A robot's head nods on an actuator that lies crosswise inside it. This bracket joins the actuator's output to the back half of the head shell.

Datum: the middle of the actuator on the nod axis; x to the rear, y to the figure's right, z up.
- The output's face is at y = -33, with six M3 threads on a 27 mm circle, the first straight up. Two 3 mm pin holes lie on the same circle, 30 and 150 degrees from up toward the front.
- The actuator's case, 57 mm across, runs from y = -32 to 33, so the output stands 1 mm proud of it. The case stays still while the head turns 25 degrees either way.
- The shell offers four posts that end at x = 52, at y = ±18 and z = 62 and 98, for 3.5 mm screws driven from the front.
- The head weighs about 0.8 kg. If it is blocked, the drive can give 27 N m.
- One a year, indoors.

Two faces at right angles, one on the output and one on the posts, make this a single fold in sheet. It is 5 mm aluminium 5052-H32, cut on the laser, bent once, then drilled and reamed.

The head's weight hardly counts; a blocked head does. Two pressed pins, 23.4 mm apart, then take 27,000 / 23.4 = 1,150 N each, if the screws' friction gives nothing. In 5 mm of plate that is 1,150 / (3 x 5) = 77 MPa, against a yield of about 190. The neck above the output is about 35 mm wide and sees 27,000 / (5 x 35² / 6) = 26 MPa.

From there the plate leans back to the fold. The flange behind is 60 mm high and ends at y = 28, which leaves 10 mm beyond the last post's centre. All of it stays more than 65 mm from the axis, well clear of the case as the head nods.

CAD program (FreeCAD, mm):

```python
"""Head bracket. From the nod actuator's output up into the hood."""

import math
import FreeCAD as App
import Part
from FreeCAD import Vector

DRIVE_L = 66
OUTPUT_PCD = 27
DOWEL_D = 3
DOWEL_FIT = 0.02
HUB_D = 38
FRAME_T = 5
FRAME_R = 6.5
HEAD_BRACKET_X = 52
HEAD_SCREWS_Y = 18
HEAD_SCREWS_Z = (62, 98)
CLEAR = {2: 2.4, 2.5: 2.9, 3: 3.4, 4: 4.5, 5: 5.5, 6: 6.6}


def sin(degrees):
    return math.sin(math.radians(degrees))


def cos(degrees):
    return math.cos(math.radians(degrees))


def pitch_circle(diameter, count, start=0):
    """Points around the output's axis, on the outside of the bracket; angles count from +z towards -x."""
    angles = [start + 360 * k / count for k in range(count)]
    return [Vector(-diameter / 2 * sin(a), -DRIVE_Z - FRAME_T, diameter / 2 * cos(a)) for a in angles]


def outline(points):
    return Part.Face(Part.makePolygon(points + points[:1]))


def drill(points, d, depth, out):
    """Drills into the face at each point, to depth below it; out: the way the face looks."""
    return [Part.makeCylinder(d / 2, depth + 1, p + out, -out) for p in points]


BOTH = (-1, 1)


def bent(path, thickness, radius, z0, z1):
    """A bent sheet, from z0 to z1, whose middle runs along x and then along y through the corners of the path."""
    (xa, ya), (xb, yb), (xc, yc) = path
    h = thickness / 2
    points = [(xa, ya - h), (xb + h, yb - h), (xc + h, yc), (xc - h, yc), (xb - h, yb + h), (xa, ya + h)]
    sheet = outline([Vector(px, py, z0) for px, py in points]).extrude(Vector(0, 0, z1 - z0))
    for (px, py), r in ((points[1], radius + thickness), (points[4], radius)):
        corner = Vector(px, py, (z0 + z1) / 2)
        sheet = sheet.makeFillet(r, [e for e in sheet.Edges if e.CenterOfMass.distanceToPoint(corner) < 0.01])
    return sheet


DRIVE_Z = DRIVE_L / 2
OUTPUT_HOLES = pitch_circle(OUTPUT_PCD, 6)
OUTPUT_DOWELS = pitch_circle(OUTPUT_PCD, 3, 30)[:2]

HEAD_FLANGE_Z, HEAD_FLANGE_Y = (HEAD_SCREWS_Z[0] - 12, HEAD_SCREWS_Z[1] + 12), HEAD_SCREWS_Y + 10
HOOD_SCREWS = [Vector(HEAD_BRACKET_X - FRAME_T, s * HEAD_SCREWS_Y, z) for s in BOTH for z in HEAD_SCREWS_Z]

t, y = FRAME_T / 2, -DRIVE_Z - FRAME_T / 2
(z0, z1), x = HEAD_FLANGE_Z, HEAD_BRACKET_X
part = bent([(-30, y), (x - t, y), (x - t, HEAD_FLANGE_Y)], FRAME_T, FRAME_R, -30, z1)

corners = [(-17, 0), (17, 0), (26, z0), (x + 5, z0), (x + 5, z1), (14, z1), (-12, 40)]
side = outline([Vector(px, -50, pz) for px, pz in corners]).extrude(Vector(0, 100, 0))
# the hub's seam is turned up into the arm, clear of the outline
hub = Part.makeCylinder(HUB_D / 2 + 2, 100, Vector(0, -50, 0), Vector(0, 1, 0))
hub.rotate(Vector(0, 0, 0), Vector(0, 1, 0), -90)
side = side.fuse(hub).removeSplitter()
# the edges that run across, centred on y = 0
side = side.makeFillet(6, [e for e in side.Edges if abs(e.CenterOfMass.y) < 1 and e.CenterOfMass.x < x])
part = part.common(side)

holes = drill(OUTPUT_HOLES, CLEAR[3], FRAME_T + 1, Vector(0, -1, 0))
# the dowels are pressed in
holes += drill(OUTPUT_DOWELS, DOWEL_D - DOWEL_FIT, FRAME_T + 0.5, Vector(0, -1, 0))
holes += drill(HOOD_SCREWS, 4, FRAME_T + 1, Vector(-1, 0, 0))

result = part.cut(holes).removeSplitter()
Part.show(result)
```
